Job: close the rear of a servo motor, hold its rear bearing and carry its holding brake. 800 a year, two in each robot arm.

Heights are from the housing's rear face, rising to the rear.

- Housing: 131 mm outside, 115.06 mm bore, four M4 screws on a 123 mm circle.
- Bearing 17 × 35 × 10, from -3 to 7. Its outer ring must slide lengthwise against a wave washer that needs 1.5 mm.
- Brake: seat at 10, 103 mm across and 42.8 long, held by three M5 × 50 screws on a 90 mm circle. Its lined disc, 78 mm across, is pressed straight against this part and holds 20 N m. In an emergency it stops the shaft from about 4,200 rpm.
- Rear cap: 105 mm bore, edge at 8.
- A 6 mm motor lead passes 47 mm off the axis.

The brake's disc rubs on this part, and that decides the material. Aluminium would score in an emergency stop, so the shield is C45, while the part's shape would suit either.

One disc does all three jobs. A 3 mm spigot of 114.96 mm centres it in the housing. The bearing's pocket, 35.04 mm across, is bored in the same chucking, so the shaft runs true to the winding. The pocket is 11.5 mm deep: 10 for the bearing and 1.5 for the wave washer. A lip with a 23 mm hole backs the washer.

On the rear side a 2 mm step of 104.96 mm centres the cap.

The brake's screws reach 7.2 mm into the shield, and their M5 threads go right through its 13 mm. A 7 mm hole takes the lead with a rubber sleeve round it. The piece is turned from bar, then drilled and tapped.

CAD program (build123d, mm):

```python
"""Large motor shield. z runs to the rear from the front face of the motor's flange; the housing's rear face, from which the brief counts, is at z = 87."""

import math
from collections import namedtuple
from build123d import *

Bearing = namedtuple("Bearing", "name bore outer width grams")
BEARING_6004, BEARING_6003 = Bearing("BEARING 6004", 20, 42, 12, 0), Bearing("BEARING 6003", 17, 35, 10, 0)
Winding = namedtuple("Winding", "d stack overhang gap bore rim torque stator_grams rotor_grams")
Brake = namedtuple("Brake", "torque d length circle screw screw_length bore hub hub_length disc key grams")
Motor = namedtuple("Motor", "name winding brake body square circle screw pilot nose nose_length key front rear seal tie_circle tie_screw tie_length socket_at lead lead_at")
LARGE_MOTOR = Motor("Large", Winding(115, 50, 6.5, 87, 72, 2.8, 8.2, 1470, 683), Brake(20, 103, 42.8, 90, 5, 50, 14, 30, 20, 7, (5, 14), 1500),
                    131, 132, 150, 8, 56, 14, 29.5, (5, 14), BEARING_6004, BEARING_6003, 35, 123, 4, 20, 26, 6, 47)
SHIELD_SPIGOT = 3
CAP_PILOT = 2
CAP_END = 4.5
BOARD_THICKNESS = 1.6
ENCODER_SPACER = 6
WAVE_ROOM = 1.5
PLAY = 0.04
LEAD_IN = 0.5
Thread = namedtuple("Thread", "pitch clearance head counterbore socket")
THREADS = {3: Thread(0.5, 3.4, 5.5, 6, 2.5), 4: Thread(0.7, 4.5, 7, 8, 3), 5: Thread(0.8, 5.5, 8.5, 10, 4), 6: Thread(1, 6.6, 10, 11, 5),
           8: Thread(1.25, 9, 13, 15, 6), 10: Thread(1.5, 11, 16, 18, 8), 12: Thread(1.75, 13.5, 18, 20, 10), 20: Thread(2.5, 22, 30, 33, 17)}
DRILL_POINT = 140
OVER = Rot(180, 0, 0)


def pair(value):
    return value if isinstance(value, tuple) else (value, value)


Holes = namedtuple("Holes", "name kind places d depth thread pitch tapped", defaults=(0, 0, 0))


def polar(radius, angle):
    return radius * math.cos(math.radians(angle)), radius * math.sin(math.radians(angle))


def spots(points, z, down=False, at=Location()):
    return [at * Pos(x, y, z) * (OVER if down else Location()) for x, y in points]


def bolt_circle(d, count, z, down=False, first=0, at=Location()):
    angles = count if isinstance(count, tuple) else [first + 360 * k / count for k in range(count)]
    return spots([polar(d / 2, angle) for angle in angles], z, down, at)


def clearance(name, places, size, depth):
    return Holes(name, "through", places, THREADS[size].clearance, depth)


def tapped(name, places, size, depth, through=False, pitch=None):
    pitch = pitch or THREADS[size].pitch
    return Holes(name, "through" if through else "blind", places, round(size - pitch + 0.01, 1), depth if through else depth + 2 * pitch, size, pitch, depth)


def drill(holes):
    """The holes as solids to take away."""
    cutters = []
    for h in holes:
        point = h.d / 2 / math.tan(math.radians(DRILL_POINT / 2)) if h.kind in ("blind", "reamed") else 0
        past = 0.5 * (h.kind == "through")
        mouth = (h.thread or h.d) / 2
        wall = [(mouth, -h.tapped), (h.d / 2, -h.tapped), (h.d / 2, -h.depth)] if h.thread and not past else [(mouth, -h.depth - past)]
        cutter = turned([(0, 0.5), (mouth, 0.5), *wall, (0, -h.depth - past - point)])
        cutters += [cutter.moved(place) for place in h.places]
    return cutters


Profile = namedtuple("Profile", "outside bore")  # each a run of (radius, z) with z rising


def steps(z, *lengths):
    """A run of (radius, z) from z on: each length is (diameter, end), or ((diameter, diameter), end) for a cone."""
    run = []
    for d, end in lengths:
        run += [point for point in ((pair(d)[0] / 2, z), (pair(d)[1] / 2, end)) if not run or math.dist(point, run[-1]) > 1e-6]
        z = end
    return run


def profile(outside, bore=None):
    """The section of a turned piece, with a lead-in on every square outer corner that has room for one."""
    bore = bore or [(0, outside[0][1]), (0, outside[-1][1])]

    def broken(run, other, way):
        whole, out = [other[0], *run, other[-1]], []
        for a, b, c in zip(whole, whole[1:], whole[2:]):
            before, after = math.dist(a, b), math.dist(b, c)
            turn = ((b[0] - a[0]) * (c[1] - b[1]) - (b[1] - a[1]) * (c[0] - b[0])) / before / after
            size = LEAD_IN if min(before, after) >= 2.5 else 0.3
            if turn * way > 0.99 and b[0] > 0 and min(before, after) >= 0.9:
                out += [tuple(v + (w - v) * size / length for v, w in zip(b, p)) for p, length in ((a, before), (c, after))]
            else:
                out.append(b)
        return out

    return Profile(broken(outside, bore, 1), broken(bore, outside, -1))


def section(shape):
    """The half section of a profile or of a closed run of (radius, z), to revolve about Z."""
    points = [*shape.outside, *shape.bore[::-1]] if isinstance(shape, Profile) else shape
    return Face(Wire.make_polygon([(r, 0, z) for r, z in points]))


def turned(points):
    return Solid.revolve(section(points), 360, Axis.Z)


Stations = namedtuple("Stations", "bearing wall stack stack_end body shield brake board cap")


def stations(motor):
    bearing = 5 if motor.seal else 2
    stack = bearing + motor.front.width + 2 + motor.winding.overhang
    body = stack + motor.winding.stack + motor.winding.overhang + 2 + SHIELD_SPIGOT
    brake = body + motor.rear.width + motor.brake.length
    board = brake + 5 + BOARD_THICKNESS
    return Stations(bearing, bearing + motor.front.width, stack, stack + motor.winding.stack, body, body + motor.rear.width, brake, board, board + ENCODER_SPACER + CAP_END)


def tie_screws(motor, z):
    return bolt_circle(motor.tie_circle, 4, z)


def brake_screws(brake, z):
    return bolt_circle(brake.circle, 3, z, first=90)


def lead_way(motor):
    """Where the stator's leads pass shield and brake."""
    return 0, -motor.lead_at


def motor_shield_profile(motor):
    z, start = stations(motor), stations(motor).body - SHIELD_SPIGOT
    return profile(steps(start, (motor.winding.d - PLAY, z.body), (motor.body, z.shield - CAP_PILOT), (motor.brake.d + 2 - PLAY, z.shield)),
                   steps(start, (motor.rear.outer + PLAY, start + motor.rear.width + WAVE_ROOM), (motor.rear.bore + 6, z.shield)))


def motor_shield_holes(motor):
    z, thickness = stations(motor), motor.rear.width + SHIELD_SPIGOT
    return [clearance("tie screws", tie_screws(motor, z.shield - CAP_PILOT), motor.tie_screw, motor.rear.width - CAP_PILOT),
            tapped("brake screws", brake_screws(motor.brake, z.shield), motor.brake.screw, thickness, through=True),
            Holes("lead way", "through", spots([lead_way(motor)], z.shield), motor.lead + 1, thickness)]


motor = LARGE_MOTOR

with BuildPart() as part:
    revolve(section(motor_shield_profile(motor)))
    add(drill(motor_shield_holes(motor)), mode=Mode.SUBTRACT)

result = part.part
```
